Upper link of a robot's float leg. Datum: the lift axis, along z; x toward the knee, y down, in mm. The knee axis is parallel, at x 128.

- Hip, between this link's arms: z ±22, −27.5 at the pivot; outer face 12 from the axis, 45 up and 25 down.
- Lift horn: 24 diameter, face z 30, four M3 on a 16 circle. Pivot bush: 7 outside, z −29 to −35.
- Lift runs −70° to 20°; stop it on the hip's outer face, 36 to 42 above the axis.
- Knee servo: 40 × 20 case, axis 10 off centre, z −14 to 22, flange holes 48 × 10; lead 3.6, plug 12 × 9.
- Knee pivot, opposite the horn: shoulder screw 4 × 12, head from z −35.5, in a brass insert M3 × 8, 4 outside; its boss ends at z −27.5.
- The lower leg bends 55° to 145° down; stop it at 55° on its upper face, 15 off its centreline, 47 to 51 from the knee.
- A cover's sides lie at z ±40.5, holes x 47, y ±7; its top at y −17, hole x 108.5.

Peaks: lift 6 N·m, knee 4.5; 117 N on the lift stop. Splashed. Four yearly.

Stiffness for little mass decides the shape: a fork, a hollow spine and a servo box in one sintered PA12 piece, with the bush seat and the knee pivot reamed.

The fork is a closed, ribbed box. Its bridge starts 38 mm from the axis, clear of the hip's lower corner at 28 mm. The spine starts at 30 × 30 mm with a 1.2 mm skin: 6 N·m / 1,276 mm³ is about 5 MPa there.

Two spurs, 3 mm thick, reach up from the fork and meet the hip at 20°. At 39 mm from the axis they take the 117 N as a pair. The servo box ends in a round nose that droops to a chin, on which the lower leg stops at 55°.

The knee's lead drops through a rimmed window beside the servo and runs outside the spine to a tie under the fork, so that the servo can come out with its plug on. The window is a 13 × 10 mm rectangle with 1 mm corners, which leaves the 12 × 9 mm plug 0.5 mm at each side; a slot of that size with round ends would be only 7.4 mm long where the plug is 9 mm wide, and the plug needs 12. Small bosses take the cover's screws. Holes between the hollows let powder out.

The part in build123d (millimetres):

```python
"""Thigh. Corner leg: the fork on the lift servo with two spurs that stop on the hip's nose, a hollow spine that flares into the floor of the knee servo's box, and that box.
The knee's lead drops through a rimmed window in the floor, just short of the servo, and runs outside the spine to a tie under the fork."""

import math
from functools import cache
from build123d import *

POWDER_HOLE = 8
WALL, SKIN, EDGE_R, LEAD_IN = 1.5, 1.2, 2, 0.5
PILOT, CLEAR = 2.3, 3.4  # for 2.9 tapping screws; M3 clearance
SERVO_L = 40
SERVO_OFFSET = 10
FLANGE_Z = 13
FLANGE_T = 2.5
FLANGE_SPOTS = [(SERVO_OFFSET + x, y) for x in (-24, 24) for y in (-5, 5)]
SPLINE_D = 6
HORN_D = 24
HORN_TOP = 30
HORN_PCD = 16
HORN_SPOTS = [(HORN_PCD / 2 * math.cos(a), HORN_PCD / 2 * math.sin(a)) for a in (math.radians(45 + 90 * k) for k in range(4))]
GROMMET_W = 5
GROMMET_OUT = 1.5
POCKET_L, POCKET_W, LEDGE_T = 41, 20.5, 7
ROOM_NEAR, ROOM_FAR = 17.5, 37.5  # from the axis
HOUSING_W, HOUSING_H = 44, 24
HOUSING_FAR = ROOM_FAR + WALL
ROOM_W = HOUSING_H - 2 * SKIN
LEAD_D, LEAD_GROOVE, LEAD_WINDOW, LEAD_WINDOW_R, WINDOW_RIM = 3.6, 4.4, (13, 10), 3, 2.5
PLUG_CORNER_R = 1  # the corners of the lead's window, nearly square so that the 12 x 9 plug passes
BRIDGE_L, BRIDGE_T, TUNNEL_W, TUNNEL_H = 7, 1.5, 3.4, 1.5  # a tie runs under a bridge, on which the leads lie
LEAD_RISE = TUNNEL_H + BRIDGE_T + LEAD_D / 2
JAW, HORN_PAD_D, DISH_D, DISH_Z = 29, 28, 23, 33
BUSH_D = 7
BUSH_L = 6
BUSH_FLANGE_T = 1
BUSH_PAD_D = 13
END_PLAY = 0.5
PIVOT_D = 4
PIVOT_L = 12
PIVOT_HEAD_Z, PIVOT_INSERT_L = JAW + BUSH_L + END_PLAY, 8
PIVOT_BOSS_D, PIVOT_BOSS_END = 9, JAW - BUSH_FLANGE_T - END_PLAY
PIVOT_SEAT = PIVOT_L - PIVOT_HEAD_Z + PIVOT_BOSS_END
PIVOT_BOSS_L = PIVOT_SEAT + PIVOT_INSERT_L
SADDLE_L, SADDLE_TOP, SADDLE_RIB = 20, PIVOT_BOSS_L - PIVOT_BOSS_END, 2
LINK_H, FORK_IN, FORK_OUT, FORK_R = 30, 32, 39, 8
THIGH_WALLS = (SKIN, 2)
FORK_VENT, FORK_VENT_X, BUSH_DISH_D = 5, 19, 26  # powder and water leave by the vents
THIGH_L, THIGH_REACH, THIGH_BASE, THIGH_SPINE_W, THIGH_BLOCK = 128, 38, 18, 30, 26
KNEE_WINDOW, KNEE_WINDOW_X, KNEE_WINDOW_Z = (22, 12), 22, -14
DRAIN_D, DRAIN_Z = 4, 22
LIFT_STOP, KNEE_STOP = 20, -55  # where a corner leg comes to rest without power
SPUR_T, SPUR_Z, SPUR_FOOT, SPUR_TOP = 3, 13.5, 36, 42  # the thigh's spurs meet the hip's nose between these heights over the lift axis
NOSE_X, CHIN_R, CHIN_ROOT, CHIN_TIP = 35, 120, 42, 51  # the thigh's round nose; its chin's face runs between the last two, and meets the knee fork from 47 on, where the fork's bridge starts
STAY_GAP = 1.5
STAY_END = 126
STAY_BRIDGE_W = 22
STAY_RISE = 17
STAY_IN = FORK_OUT + STAY_GAP
STAY_SPOTS = [(THIGH_REACH + THIGH_BASE / 2, y) for y in (-7, 7)]
STAY_TOP_X = STAY_END - STAY_BRIDGE_W + 4.5
STAY_PILOT = 1.7
STAY_BOSS_D = 5.5
STAY_PROP_SPOT, STAY_PROP_D = (84, -8), 4
UP = (Align.CENTER, Align.CENTER, Align.MIN)
DOWN = (Align.CENTER, Align.CENTER, Align.MAX)
ALONG = (Align.MIN, Align.CENTER, Align.CENTER)
Z_TO_X = Rot(0, 90, 0)
THIGH_BRIDGE = Location(Plane((43, LINK_H / 2, -HOUSING_W / 2 - LEAD_RISE), x_dir=(-1, 0, 0), z_dir=(0, 1, 0)))


@cache
def bore(d, depth):
    """A hole from z = 0 down, with its lead-in."""
    with BuildPart() as hole:
        Cylinder(d / 2, depth, align=DOWN)
        Cone(d / 2, d / 2 + LEAD_IN, LEAD_IN, align=DOWN)
    return hole.part


@cache
def bridge(leads):
    """Carries so many leads side by side along X, over a tunnel for their tie."""
    with BuildPart() as part:
        with BuildSketch(Plane.XZ) as section:
            Rectangle(BRIDGE_L, TUNNEL_H + BRIDGE_T, align=(Align.CENTER, Align.MIN))
            fillet(section.vertices().group_by(Axis.Y)[-1], BRIDGE_T)
            Rectangle(TUNNEL_W, 2 * TUNNEL_H, mode=Mode.SUBTRACT)
        extrude(amount=leads * LEAD_D / 2, both=True)
    return part.part


@cache
def servo_room(near):
    """The room for a servo: open on the horn side, with two ledges for its flange, a groove through the near one for its grommet and lead,
    and under the servo a saddle: a deck on crossed ribs, which ties the pivot's boss to both side walls."""
    floor, length, middle = HOUSING_W / 2 - WALL, near + ROOM_FAR, (ROOM_FAR - near) / 2
    with BuildPart() as room:
        with Locations((middle, 0, -floor)):
            Box(length, POCKET_W, floor + HOUSING_W / 2, align=UP)
            Box(length, ROOM_W, floor + FLANGE_Z - LEDGE_T, align=UP)
        for span, depth in ((length, WALL), (ROOM_NEAR + ROOM_FAR, LEDGE_T)):
            with BuildSketch(Plane.XY.offset(FLANGE_Z)):
                with Locations((ROOM_FAR - span / 2, 0)):
                    Rectangle(span, POCKET_W)
                with Locations((SERVO_OFFSET, 0)):
                    Rectangle(POCKET_L, POCKET_W, mode=Mode.SUBTRACT)
                    Rectangle(POCKET_L + 2 * GROMMET_OUT, GROMMET_W + LEAD_IN, mode=Mode.SUBTRACT)
                Rectangle(2 * near, LEAD_GROOVE, mode=Mode.SUBTRACT)
                with Locations(*FLANGE_SPOTS):
                    Circle(PILOT / 2, mode=Mode.SUBTRACT)
            extrude(amount=-depth, mode=Mode.SUBTRACT)
        with BuildSketch(Plane.XY.offset(FLANGE_Z)):
            with Locations((SERVO_OFFSET, 0)):
                Rectangle(POCKET_L + 2 * LEAD_IN, POCKET_W)
        extrude(amount=-LEAD_IN, taper=45)
        with Locations((0, 0, SADDLE_TOP)):
            Box(SADDLE_L, ROOM_W, SKIN, align=DOWN, mode=Mode.SUBTRACT)
            Box(SADDLE_RIB, ROOM_W, floor + SADDLE_TOP, align=DOWN, mode=Mode.SUBTRACT)
            Box(SADDLE_L, SADDLE_RIB, floor + SADDLE_TOP, align=DOWN, mode=Mode.SUBTRACT)
    return room.part


def seat_servo(place, near=ROOM_NEAR):
    """Cuts a servo's room into the piece being built, and adds the boss of the opposite pivot: one bore holds the screw's shoulder and the brass insert on which it seats."""
    add(place * servo_room(near), mode=Mode.SUBTRACT)
    with Locations(place * Pos(0, 0, -PIVOT_BOSS_END)):
        Cylinder(PIVOT_BOSS_D / 2, PIVOT_BOSS_L, align=UP)
    add(place * Pos(0, 0, -PIVOT_BOSS_END) * Rot(180, 0, 0) * bore(PIVOT_D, PIVOT_BOSS_L), mode=Mode.SUBTRACT)


def bare_gear_cover(place):
    """Cuts the walls down beside a servo's gear cover."""
    with Locations(place * Pos(SERVO_OFFSET, 0, FLANGE_Z + FLANGE_T)):
        Box(SERVO_L, 2 * HOUSING_H, HOUSING_W, align=UP, mode=Mode.SUBTRACT)


@cache
def jaw_seats():
    """What a fork's arms lose: the slot that pilots the horn, its screw holes and dish, and the seat of the bush."""
    with BuildPart() as seats:
        with BuildSketch(Plane.XY.offset(HORN_TOP)):
            Circle(HORN_D / 2 + 0.15)
            Rectangle(HORN_D, HORN_D + 0.3, align=(Align.MAX, Align.CENTER))
        extrude(amount=JAW - HORN_TOP)
        with BuildSketch(Plane.XY.offset(HORN_TOP)):
            Circle(SPLINE_D / 2)
            with Locations(*HORN_SPOTS):
                Circle(CLEAR / 2)
        extrude(amount=DISH_Z - HORN_TOP)
        with Locations((0, 0, DISH_Z)):
            Cylinder(DISH_D / 2, FORK_OUT - DISH_Z, align=UP)
        add(Pos(0, 0, -JAW) * bore(BUSH_D, BUSH_L))
        with Locations((0, 0, -JAW - BUSH_L)):
            Cylinder(BUSH_DISH_D / 2, FORK_OUT - JAW - BUSH_L, align=DOWN)
    return seats.part


@cache
def fork(reach, base, walls, rib_z):
    """Two closed arms on a closed box, which begins at reach from the axis. Ribs cross the box at each arm, and at rib_z, where a socket or spine stands on it."""
    end, (web, flange) = reach + base, walls
    with BuildPart() as room:
        with BuildSketch(Plane.XZ):
            Rectangle(end - WALL, 2 * (FORK_OUT - web), align=(Align.MIN, Align.CENTER))
            RectangleRounded(2 * (reach + web), 2 * (FORK_IN + web), FORK_R + web, mode=Mode.SUBTRACT)
        extrude(amount=LINK_H / 2 - flange, both=True)
        Cylinder(HORN_PAD_D / 2, 2 * FORK_OUT, mode=Mode.SUBTRACT)
        for z in (rib_z, -rib_z, FORK_IN - FORK_R / 4, FORK_R / 4 - FORK_IN):
            with BuildSketch(Plane.XY.offset(z)):
                Rectangle(2 * end, LINK_H)
                with Locations((reach + base / 2, 0)):
                    Circle(FORK_VENT / 2, mode=Mode.SUBTRACT)
                with Locations((end - WALL, LINK_H / 2 - flange)):
                    Circle(DRAIN_D / 2, mode=Mode.SUBTRACT)
            extrude(amount=web / 2, both=True, mode=Mode.SUBTRACT)
        with Locations((FORK_VENT_X, 0, 0)):
            Cylinder(FORK_VENT / 2, 2 * (FORK_IN + web))
        with Locations(*[Pos(end, 0, way * DRAIN_Z) * Z_TO_X for way in (-1, 1)]):
            Cylinder(FORK_VENT / 2, WALL, align=DOWN)
    with BuildPart() as part:
        with BuildSketch():
            Circle(LINK_H / 2)
            Rectangle(end, LINK_H, align=(Align.MIN, Align.CENTER))
        extrude(amount=FORK_OUT, both=True)
        fillet(part.faces().sort_by(Axis.X)[-1].edges().filter_by(Axis.Y), EDGE_R)
        with BuildSketch(Plane.XZ):
            RectangleRounded(2 * reach, 2 * FORK_IN, FORK_R)
        extrude(amount=LINK_H / 2, both=True, mode=Mode.SUBTRACT)
        add(room.part, mode=Mode.SUBTRACT)
        with Locations((0, 0, JAW)):
            Cylinder(HORN_PAD_D / 2, FORK_IN - JAW, align=UP)
        with Locations((0, 0, -FORK_IN)):
            Cylinder(BUSH_DISH_D / 2, BUSH_L - FORK_IN + JAW - WALL, align=DOWN, mode=Mode.SUBTRACT)
        with Locations((0, 0, -JAW)):
            Cylinder(BUSH_PAD_D / 2, BUSH_L, align=DOWN)
        add(jaw_seats(), mode=Mode.SUBTRACT)
    return part.part


@cache
def knee_block(back, near):
    """The box round a knee servo."""
    with BuildPart() as part:
        with Locations((-back, 0, 0)):
            Box(back + HOUSING_FAR, HOUSING_H, HOUSING_W, align=ALONG)
        fillet(part.edges().filter_by(Axis.Z), EDGE_R)
        seat_servo(Location(), near)
        bare_gear_cover(Location())
    return part.part


def turned(x, y, angle):
    """A point of a link's side view, turned downward about the joint."""
    return tuple(Vector(x, y).rotate(Axis.Z, angle))[:2]


@cache
def knee_nose():
    """The hollow round nose on a corner knee's box. It droops to a chin, on which the knee fork stops."""
    half = HOUSING_H / 2
    root, tip = (turned(x, -LINK_H / 2, -KNEE_STOP) for x in (CHIN_ROOT, CHIN_TIP))
    with BuildPart() as part:
        for wall, cheek, mode in ((0, 0, Mode.ADD), (SKIN, WALL, Mode.SUBTRACT)):
            with BuildSketch(Plane.XY.offset(cheek - HOUSING_W / 2)):
                with Locations((NOSE_X + half - CHIN_R, 0)):
                    Circle(CHIN_R - wall)
                Rectangle(2 * CHIN_R, CHIN_R, align=(Align.CENTER, Align.MIN), mode=Mode.INTERSECT)
                with Locations((NOSE_X, 0)):
                    Circle(half - wall)
                Polygon((NOSE_X, -half), (CHIN_TIP, -half), (CHIN_TIP, tip[1]), tip, root, (NOSE_X - half, half), (NOSE_X, half), align=None, mode=Mode.INTERSECT)
            extrude(amount=HOUSING_W / 2 + FLANGE_Z - 2 * cheek, mode=mode)
        Box(2 * ROOM_FAR, POCKET_W, HOUSING_W, mode=Mode.SUBTRACT)
    return part.part


start, end = THIGH_REACH + THIGH_BASE, THIGH_L - THIGH_BLOCK
with BuildPart() as part:
    add(fork(THIGH_REACH, THIGH_BASE, THIGH_WALLS, (THIGH_SPINE_W - SKIN) / 2))
    add(Pos(THIGH_L, 0, 0) * knee_block(THIGH_BLOCK, THIGH_BLOCK - WALL))
    add(Pos(THIGH_L, 0, 0) * knee_nose())
    for way in (-1, 1):
        with BuildSketch(Plane.XY.offset(way * SPUR_Z)):
            foot, top = (turned(HOUSING_H / 2, -height, LIFT_STOP) for height in (SPUR_FOOT, SPUR_TOP))
            Polygon(foot, top, (start, -LINK_H / 2), (THIGH_REACH, -LINK_H / 2), align=None)
        extrude(amount=SPUR_T / 2, both=True)
    with Locations(STAY_PROP_SPOT):
        Cylinder(STAY_PROP_D / 2, 2 * STAY_IN)
    for inset, stop, mode in ((0, end + WALL, Mode.ADD), (SKIN, end, Mode.SUBTRACT)):
        for x, height, flare in ((start, LINK_H, 0), (stop, HOUSING_H, (HOUSING_W - THIGH_SPINE_W) / 2)):
            with BuildSketch(Plane.YZ.offset(x)):
                with Locations((0, -flare / 2)):
                    Rectangle(height - 2 * inset, THIGH_SPINE_W + flare - 2 * inset)
        loft(ruled=True, mode=mode)
    with Locations(Pos(start, 0, 0) * Z_TO_X, Pos(end + WALL, 0, 0) * Z_TO_X):
        Cylinder(POWDER_HOLE / 2, WALL, align=DOWN, mode=Mode.SUBTRACT)
    for rim, mode in ((WINDOW_RIM, Mode.ADD), (0, Mode.SUBTRACT)):
        with BuildSketch(Plane.XY.offset(WALL - HOUSING_W / 2)):
            with Locations((end + WALL + LEAD_WINDOW[0] / 2, 0)):
                RectangleRounded(LEAD_WINDOW[0] + 2 * rim, LEAD_WINDOW[1] + 2 * rim, PLUG_CORNER_R + rim)
        extrude(amount=-2 * WALL, mode=mode)
    fillet(part.edges(Select.LAST).group_by(Axis.Z)[0], WALL / 2)
    with BuildSketch(Plane.XZ.offset(POCKET_W / 2)):
        with Locations((THIGH_L + KNEE_WINDOW_X, KNEE_WINDOW_Z)):
            RectangleRounded(*KNEE_WINDOW, LEAD_WINDOW_R)
    extrude(amount=(HOUSING_H - POCKET_W) / 2, mode=Mode.SUBTRACT)
    add(THIGH_BRIDGE * bridge(1))
    for way in (-1, 1):
        with Locations(*[(x, y, way * (STAY_IN - 4)) for x, y in STAY_SPOTS]):
            Cylinder(STAY_BOSS_D / 2, 8)
            Cylinder(STAY_PILOT / 2, 8, mode=Mode.SUBTRACT)
    with Locations(Pos(STAY_TOP_X, -STAY_RISE, 0) * Rot(-90, 0, 0)):
        Cylinder(STAY_BOSS_D / 2 + 1, STAY_RISE - POCKET_W / 2, align=UP)
        Cylinder(STAY_PILOT / 2, STAY_RISE - POCKET_W / 2, align=UP, mode=Mode.SUBTRACT)

result = part.part
```
